- Locks the nodding neck of a training fetus while the drive holds it by the skull, and frees it otherwise.
- Datum: the neck's pivot; distances run along the head's axis toward the crown.
- Spine tongue: its tip is 14 mm out and swings within 14.6 mm. A 6 mm hole in it reaches down to 8 mm.
- Guide in the head: 6 mm bore up to 48 mm, then 9 mm bore up to a fixed web at 70 to 73 mm with a 6.6 mm hole.
- Return spring: 8 mm outside, 20 mm long when fitted, standing at 48 mm.
- The drive's flat pin comes in from the crown and stops at 74 mm.
- Load when locked: 2.3 N m at the neck, from a 2.3 kg fetus.
- 400 a year.

At rest the pin must clear the swinging tongue, so its tip waits at 15 mm. The drive stops at 74 mm. I let the other end stand at 80.5, so that the drive pushes the pin 6.5 mm: 5.5 mm go into the spine, and 0.5 mm is left before it bottoms. That makes 65.5 mm in all.

The shank is 5.9 mm, a running fit in the 6 mm bores. The lock acts about 11 mm from the pivot, so 2.3 N m puts some 210 N on it, or 8 MPa in shear.

A collar, 8 mm across and 2 mm thick, does two jobs. The spring pushes on its lower face at 68 mm, and its upper face stops against the web at 70. Both ends have 1 mm chamfers, to find the hole when the neck is not quite straight.

It is turned from stainless bar, with the long shank held on a centre.

CAD program (FreeCAD, mm):

```python
"""Lock pin. For a breech birth the drive's pin enters the skull and pushes this into the spine, so that the neck stays straight until the fetus is drawn off.
Z counts from the rump toward the crown; the neck's pivot is at Z = 182."""

import FreeCAD as App
import Part
from FreeCAD import Vector

PIN_L = 30
SOCKET_L = 52
SOCKET_RIM = 2
FETAL_NECK = 182
FETAL_CROWN = 284
TENON_SEAT = 18
SPINE_TONGUE = (10, 12, 14)
LOCK_D = 6
LOCK_PLAY = 0.1
LOCK_STROKE = 7
LOCK_COLLAR = (8, 2)
SKULL_SHOULDER = FETAL_CROWN + SOCKET_RIM - SOCKET_L
SPINE_TIP = FETAL_NECK + SPINE_TONGUE[2]
CLEVIS_FLOOR = SPINE_TIP + 1
LOCK_SEAT = SKULL_SHOULDER + TENON_SEAT
LOCK_NOSE = FETAL_CROWN + SOCKET_RIM - PIN_L + LOCK_STROKE - 0.5

r, (collar, thick) = (LOCK_D - LOCK_PLAY) / 2, LOCK_COLLAR

pin = Part.makeCylinder(r, LOCK_NOSE - CLEVIS_FLOOR, Vector(0, 0, CLEVIS_FLOOR))
pin = pin.makeChamfer(1, [e for e in pin.Edges if isinstance(e.Curve, Part.Circle)])

result = pin.fuse(Part.makeCylinder(collar / 2, thick, Vector(0, 0, LOCK_SEAT - thick))).removeSplitter()
Part.show(result)
```
